This lid closes the oil tank of a small hydraulic lift and carries the pump. Measure from the middle of the tank's top, x and y.

- Tank: 36 (x) by 46 mm outside, opening 26 by 38 with 7 mm corner radii, and 3.4 mm screw ways at x ±14.5, y ±19.5. A 0.8 mm rubber gasket lies between.
- Pump: 115 g, with a 24 mm square foot, its corners rounded to 5 mm, centred at x 0, y -6.7, on a 0.8 mm gasket of its own. It has M3 threads 8 mm to each side in x, and a 5 mm suction pipe that goes down into the oil.
- Return fitting: M5, thread 3 mm long, at x 6, y 13.
- Breather: M5, thread 3 mm long, wherever it fits.

Both fittings are about 8 mm across. The tank is vented, so there is no pressure, but the lid mustn't weep oil when the vehicle tilts. We build 200 a year.

A flat plate does the whole job, so the outline and holes are laser-cut and only the two M5 holes are tapped. It is 6061 aluminium, anodised, which neither rusts nor flakes paint into the oil.

The fittings set the thickness. At 3.04 mm there are 3.8 turns of M5 thread, and the 3 mm threads don't stick out into the tank. The same thickness keeps the lid stiff between its corner screws, so that it presses evenly on the gasket.

The pump's threads face down, so its screws come up from inside through 3.4 mm holes; their heads lie within the tank's opening. The suction pipe has a 5.3 mm hole. The breather goes at x -6, y 13, about 4 mm clear of both the return fitting and the pump.

CAD program (CadQuery, mm):

```python
"""Tank lid. The middle of the tank is at x 42, y 49 here; the lid's underside is at z 0, and z points up."""

import cadquery as cq

T30 = 3.04
CLEAR = {1.6: 1.9, 2: 2.3, 2.5: 2.9, 3: 3.4}
SIDES = (-1, 1)
TANK_X = (24, 60)
TANK_Y = (26, 72)
TANK_SCREWS = [(x, y) for x in (27.5, 56.5) for y in (29.5, 68.5)]
PUMP = (42, 42.3)
PUMP_SCREW_X = 8
FILLER = (36, 62)
RETURN = (48, 62)
PORT = 5

PUMP_SCREWS = [(PUMP[0] + s * PUMP_SCREW_X, PUMP[1]) for s in SIDES]

lid = (
    cq.Workplane("XY")
    .box(TANK_X[1] - TANK_X[0], TANK_Y[1] - TANK_Y[0], T30, centered=False)
    .translate((TANK_X[0], TANK_Y[0], 0))
    .edges("|Z")
    .fillet(2)
)
lid = (
    lid.faces(">Z")
    .workplane(origin=(0, 0, T30))
    .pushPoints(TANK_SCREWS + PUMP_SCREWS)
    .hole(CLEAR[3])
    .pushPoints([PUMP])
    .hole(5.3)
    .pushPoints([FILLER, RETURN])
    .hole(PORT)
)

result = lid
```
